This gear drives one wheel, and a sliding clutch can tie it to the differential's carrier. Distances (mm) run along the axle from the point where gear and pinion axes cross.

- Four pinions, 90° apart: 10 teeth, 25° pressure angle, cones 32° at pitch, 38.5° at tip, 26° at root; outer cone distance 45.9. At the heel their teeth are 0.5 thicker than half the pitch; backlash 0.4. A 25 mm collar starts 24 out on each pinion.
- Axle: 36 spline teeth, module 1, 36.8 across.
- Cap: 46 bore, 12 deep, from a thrust face at 35.1; a washer, 68 x 1, lies between.
- Clutch: 16 teeth 7.2 wide, from radius 36.4, corners 2.85; their front moves from 34.5 to 29.5.
- It enters through an 86 mouth.
- Torque 2,500 Nm, in gear oil.
- Yearly need: 2,000.

A 32° pinion cone leaves 58° for the gear, and 10 x tan 58° gives 16 teeth. Tips at 62.5° and roots at 50° clear the pinions by 1.5° each. The toe is cut back to 51 mm so that it misses the pinion's collar.

At 84 mm the gear passes the mouth and still reaches the clutch teeth. Sixteen gaps, 8 mm wide and 5.5 mm deep, give 0.4 mm at each flank and 1 mm beyond the clutch's end. About 2.56 x 4.2 mm of each flank bears, so 62 kN over sixteen teeth makes some 360 MPa. The gaps lie in line with the bevel tooth spaces and break into them, which leaves most of the metal behind each tooth.

I forge it with finished teeth in 16MnCr5, then broach the splines and mill the gaps. Carburising gives the flanks their hardness. Hub, 45.94 mm, and back are ground afterwards. Both spline ends are chamfered to lead the axle in.

The model, in FreeCAD:

```python
"""Locking side gear."""

import FreeCAD as App
import Part
from FreeCAD import Vector
from math import acos, asin, atan, cos, degrees, pi, radians, sin, sqrt, tan

EDGE = 0.5  # broken edges
LEAD = 1  # lead-in chamfers
RUN = 0.06  # running fits, off the shaft
END_PLAY = 0.1
SPHERE_R = 47
PISTON_IN = 84
PISTON_OUT = 104
PINION_TEETH = 10
GEAR_TEETH = 16
PRESSURE_ANGLE = 25
GEAR_ROOT = 50
GEAR_TIP = 62.5
ROOT_ROUND, ROOT_DRAFT = 1.3, 10  # height of the root fillet; least pressure angle, so that the teeth draw from the die
TOOTH_SHIFT, BACKLASH = 0.7, 0.4  # mm at the heel
GEAR_D, GEAR_FRONT, GEAR_DISH_D, GEAR_TOE_D, GEAR_BACK = PISTON_IN, 18, 41, 51, 34
HUB_BORE = 46
HUB_L = 12
SPLINES, SPLINE_PITCH_D, SPLINE_D, SPLINE_BORE = 36, 36, 37.2, 35.3  # ISO 4156, module 1, 45 degrees, for a 36.8 mm axle
SPLINE_SPACE = 1.65  # at the pitch circle, for a tooth of 1.57, with room for the quench
SPLINE_MOUTH, SPLINE_LEAD = 38, 1.5  # leads the axle in, and its snap ring in and out
WASHER_T = 1
DOGS = 16
DOG_ROOT_D = 72
DOG_GAP = 8
DOG_GAP_R = 3.25
CLUTCH_TEETH_W = 10
GEAR_DOG_L = 5.5
PISTON_R = (PISTON_IN + PISTON_OUT) / 4
HEEL_R = SPHERE_R - WASHER_T - END_PLAY


def flank(steps):
    """A spherical involute from the root fillet to just past the tip: (angle from the axis, turn from the middle of the gap)."""
    pitch = atan(GEAR_TEETH / PINION_TEETH)
    base = asin(sin(pitch) * cos(radians(PRESSURE_ANGLE)))
    low = asin(sin(base) / cos(radians(ROOT_DRAFT)))

    def involute(cone):
        if cone < low:
            return involute(low) - (low - cone) * tan(radians(ROOT_DRAFT)) / sin(low)
        return acos(cos(cone) / cos(base)) / sin(base) - acos(tan(base) / tan(cone))

    half = pi / GEAR_TEETH / 2 + (BACKLASH / 2 + TOOTH_SHIFT) / (2 * HEEL_R * sin(pitch)) - involute(pitch)
    start, end = GEAR_ROOT + ROOT_ROUND, GEAR_TIP + 0.5
    cones = [radians(start + (end - start) * i / steps) for i in range(steps + 1)]
    return [(cone, half + involute(cone)) for cone in cones]


def ray(cone, turn):
    return Vector(sin(cone) * cos(turn), sin(cone) * sin(turn), cos(cone))


def spline_edge(points):
    curve = Part.BSplineCurve()
    curve.interpolate(points)
    return curve.toShape()


def tooth_gap():
    """The gap of a straight bevel gear on +X, lofted from toe to heel."""
    pitch_line, ends = ray(atan(GEAR_TEETH / PINION_TEETH), 0), []
    curve = flank(6)
    for distance in (HEEL_R / 2.5, HEEL_R * 1.35):
        def point(cone, turn):
            return ray(cone, turn) * (distance / ray(cone, turn).dot(pitch_line))

        one, other = ([point(cone, side * turn) for cone, turn in curve] for side in (1, -1))
        bottom, over = point(radians(GEAR_ROOT), 0), point(radians(GEAR_TIP + 3), 0)
        ends.append(Part.Wire([
            spline_edge(one[::-1]),
            Part.Arc(one[0], bottom, other[0]).toShape(),
            spline_edge(other),
            Part.LineSegment(other[-1], over).toShape(),
            Part.LineSegment(over, one[-1]).toShape()]))
    return Part.makeLoft(ends, True, True)


def spline_outline():
    corners = [(d, side * degrees((SPLINE_SPACE + SPLINE_PITCH_D - d) / SPLINE_PITCH_D))
               for d, side in ((SPLINE_BORE, -1), (SPLINE_D, -1), (SPLINE_D, 1), (SPLINE_BORE, 1))]
    return [Vector(d / 2 * cos(radians(360 / SPLINES * i + turn)), d / 2 * sin(radians(360 / SPLINES * i + turn)), 0)
            for i in range(SPLINES) for d, turn in corners]


def dog_gap():
    """The room of the clutch gap on +X, upward from its filleted floor."""
    length = PISTON_R - DOG_ROOT_D / 2
    floor = GEAR_BACK - GEAR_DOG_L
    room = Part.makeBox(length, DOG_GAP, CLUTCH_TEETH_W, Vector(DOG_ROOT_D / 2, -DOG_GAP / 2, floor))
    room = room.makeFillet(DOG_GAP_R, [e for e in room.Edges if e.BoundBox.ZLength > CLUTCH_TEETH_W / 2])
    return room.makeFillet(EDGE, [e for e in room.Edges if e.BoundBox.ZMax < floor + EDGE])


hub_r = (HUB_BORE - RUN) / 2
hub_end = GEAR_BACK + HUB_L
mouth_r = SPLINE_MOUTH / 2

start = Vector(mouth_r - SPLINE_LEAD, 0, GEAR_FRONT + SPLINE_LEAD)
arc_start = Vector(hub_r + EDGE, 0, GEAR_BACK)
arc_middle = Vector(hub_r + EDGE - EDGE / sqrt(2), 0, GEAR_BACK + EDGE - EDGE / sqrt(2))
arc_end = Vector(hub_r, 0, GEAR_BACK + EDGE)

head = Part.makePolygon([
    start,
    Vector(mouth_r, 0, GEAR_FRONT),
    Vector(GEAR_DISH_D / 2, 0, GEAR_FRONT),
    Vector(GEAR_TOE_D / 2, 0, GEAR_TOE_D / 2 / tan(radians(GEAR_TIP))),
    Vector(GEAR_D / 2, 0, GEAR_D / 2 / tan(radians(GEAR_TIP))),
    Vector(GEAR_D / 2, 0, GEAR_BACK - EDGE),
    Vector(GEAR_D / 2 - EDGE, 0, GEAR_BACK),
    arc_start,
])
hub = Part.makePolygon([
    arc_end,
    Vector(hub_r, 0, hub_end - LEAD),
    Vector(HUB_BORE / 2 - LEAD, 0, hub_end),
    Vector(mouth_r, 0, hub_end),
    Vector(mouth_r - SPLINE_LEAD, 0, hub_end - SPLINE_LEAD),
    start,
])
profile = Part.Wire(head.Edges + [Part.Arc(arc_start, arc_middle, arc_end).toShape()] + hub.Edges)
gear = Part.Face(profile).revolve(Vector(0, 0, 0), Vector(0, 0, 1), 360)

gap = tooth_gap()
for i in range(GEAR_TEETH):
    gear = gear.cut(gap.rotated(Vector(0, 0, 0), Vector(0, 0, 1), 360 / GEAR_TEETH * i))

outline = spline_outline()
gear = gear.cut(Part.Face(Part.makePolygon(outline + outline[:1])).extrude(Vector(0, 0, hub_end)))

gap = dog_gap()
for i in range(DOGS):
    gear = gear.cut(gap.rotated(Vector(0, 0, 0), Vector(0, 0, 1), 360 / DOGS * i))

result = gear
Part.show(result)
```
